Joins a dust bag to a sampling cup, by hand from below. Datum: the socket's axis at the cup roof's underside; x points to the cup's wall.
- Socket: 23.8 mm bore to z 6, then 23 mm from z 7 to 11. Two 3 mm grooves reach radius 13.4, climb by 72° and run 30° level, ending at z 3.5, at −30° and 180°.
- O-ring 19.5 × 2 at z 8.4.
- Ball catch, 4 × 5 mm with a 4.6 × 0.9 collar; face at radius 11.5, at 80°, z 3.
- Bag: elastic neck, 12.6 mm. Its dust must not fall back when the air stops; an 11.6 mm flap shuts the inlet.
- Below: scraper arms at z −8.8, duct floor at −11.8, cup wall at x 12.6. Dust gathers at that wall.
- Air: 1.2 l/s. 200 a year.

Dust lies at the cup's wall while the bag sits on the socket's axis, so the air way must bend inside the part. Printing in resin gives that bend without cores or a mould.

A snorkel stands 5.7 mm toward the wall and ends at z −7.25, 1.5 mm over the arms and 4.5 mm over the floor. Its 11 mm outside clears the wall by 1.4 mm. The 9 mm bore carries 1.2 l/s at 19 m/s and sweeps round to the axis.

Above the roof a 13 mm standpipe, 20 mm high, holds the bag's neck. Dust settles round it, below the inlet, and the flap lies on its rim.

The plug is 0.15 mm a side smaller than the socket. Two 2.4 mm lugs run in the grooves; being unevenly spaced, they enter one way only. The ring's groove is 19.5 mm across, so the 23 mm bore squeezes the O-ring by an eighth. A stepped side hole takes the ball catch, and a fin 2.5 mm thick gives the fingers a grip.

The part in build123d (millimetres):

```python
"""Bag connector."""

from functools import cache
from build123d import *

BELLY_Z, FLOOR_T = 12, 2.5
FLOOR_Z = BELLY_Z + FLOOR_T
ROOF_T = 2
LIP_Z = FLOOR_Z
LIP_SQUEEZE = 0.75
CARRIER_Z = 29
BAG_MOUTH = 23
BAG_SEAT = 9
BAG_RING, BAG_RING_Z, BAYONET_D, BAYONET_DEPTH = (19.5, 2), 8.4, 23.8, 6  # the O-ring is squeezed by an eighth
LUG, LUG_Z, LUG_ANGLES = (2.4, 13.1), 3.5, (-30, 180)  # the lugs' diameter and reach; set unevenly, they go in one way only
CATCH = (4, 5)
CATCH_COLLAR = (4.6, 0.9)
CATCH_AT = (11.5, 80, 3)
BAG_INLET = 9
STANDPIPE = (13, 20)
SNORKEL = (11, 5.7, 4.5)
FIN = (11, 2.5, 6)


def turned(*corners):
    """A solid of revolution about Z through (radius, z) corners; a third size rounds its corner."""
    with BuildPart() as solid:
        with BuildSketch(Plane.XZ) as section:
            Polygon(*[c[:2] for c in corners], align=None)
            for r, z, blend in (c for c in corners if len(c) > 2):
                fillet(section.vertices().sort_by_distance((r, z))[0], blend)
        revolve(axis=Axis.Z)
    return solid.part


def drilled(d, depth, lead=0, point=False):
    """A hole down from z = 0, with a lead-in and a drill's point if asked."""
    mouth = [(d / 2 + lead, 0), (d / 2, -lead)] if lead else [(d / 2, 0)]
    return turned((0, 0), *mouth, (d / 2, -depth), (0, -depth - 0.3 * d * point))


def facing(at, way, across=None):
    """The place at a point whose z looks along way."""
    return Location(Plane(origin=at, x_dir=across, z_dir=way))


def oblong(x0, x1, y0, y1, r=0, mode=Mode.ADD):
    """A rectangle between bounds, with rounded corners, in the sketch in hand."""
    with Locations(((x0 + x1) / 2, (y0 + y1) / 2)):
        RectangleRounded(x1 - x0, y1 - y0, r, mode=mode) if r else Rectangle(x1 - x0, y1 - y0, mode=mode)


BASE = (Align.CENTER, Align.CENTER, Align.MIN)
BAG_TOP, CATCH_PLACE = BAG_SEAT + ROOF_T, Rot(0, 0, CATCH_AT[1]) * facing((CATCH_AT[0], 0, CATCH_AT[2]), (1, 0, 0))
SNORKEL_LENGTH, PIPE_TOP = CARRIER_Z - ROOF_T - LIP_Z - LIP_SQUEEZE - SNORKEL[2], BAG_TOP + STANDPIPE[1]


@cache
def make_bag_connector():
    """Twisted into the cup's socket by its fin; z = 0 is flush with the roof's underside. The snorkel reaches down beside the cup's wall,
    where the dust gathers, 1.5 over the scraper's arms, and the standpipe keeps 1.8 cm3 of it in the bag."""
    foot, r, groove, half, pipe = BAYONET_D / 2 - 0.15, BAG_MOUTH / 2 - 0.15, BAG_RING[0] / 2, 0.65 * BAG_RING[1], STANDPIPE[0] / 2
    with BuildPart() as plug:
        add(turned((0, 0), (foot, 0), (foot, BAYONET_DEPTH - 0.2), (r, BAYONET_DEPTH + 0.8), (r, BAG_RING_Z - half), (groove, BAG_RING_Z - half), (groove, BAG_RING_Z + half), (r, BAG_RING_Z + half),
                   (r, BAG_TOP - 0.4), (r - 0.4, BAG_TOP), (pipe, BAG_TOP), (pipe, PIPE_TOP - 0.6), (pipe - 0.6, PIPE_TOP), (0, PIPE_TOP)))
        with Locations(*[Rot(0, 0, angle) * facing((0, 0, LUG_Z), (1, 0, 0)) for angle in LUG_ANGLES]):
            Cylinder(LUG[0] / 2, LUG[1], align=BASE)
        with Locations((SNORKEL[1], 0, -SNORKEL_LENGTH)):
            Cylinder(SNORKEL[0] / 2, SNORKEL_LENGTH, align=BASE)
        with BuildSketch():
            oblong(-FIN[0], SNORKEL[1], -FIN[1] / 2, FIN[1] / 2, 1)
        extrude(amount=-FIN[2])
        with BuildLine():
            bore = FilletPolyline((SNORKEL[1], 0, -SNORKEL_LENGTH), (SNORKEL[1], 0, 0), (0, 0, BAG_TOP - 1), (0, 0, PIPE_TOP), radius=BAG_INLET)
        with BuildSketch(Plane(bore @ 0)):
            Circle(BAG_INLET / 2)
        sweep(path=bore, mode=Mode.SUBTRACT)
        with Locations(CATCH_PLACE * Pos(0, 0, 1)):
            add(drilled(CATCH_COLLAR[0] + 0.2, CATCH_COLLAR[1] + 1), mode=Mode.SUBTRACT)
            add(drilled(CATCH[0] + 0.1, CATCH[1] + 1.2), mode=Mode.SUBTRACT)
    return plug.part


result = make_bag_connector()
```
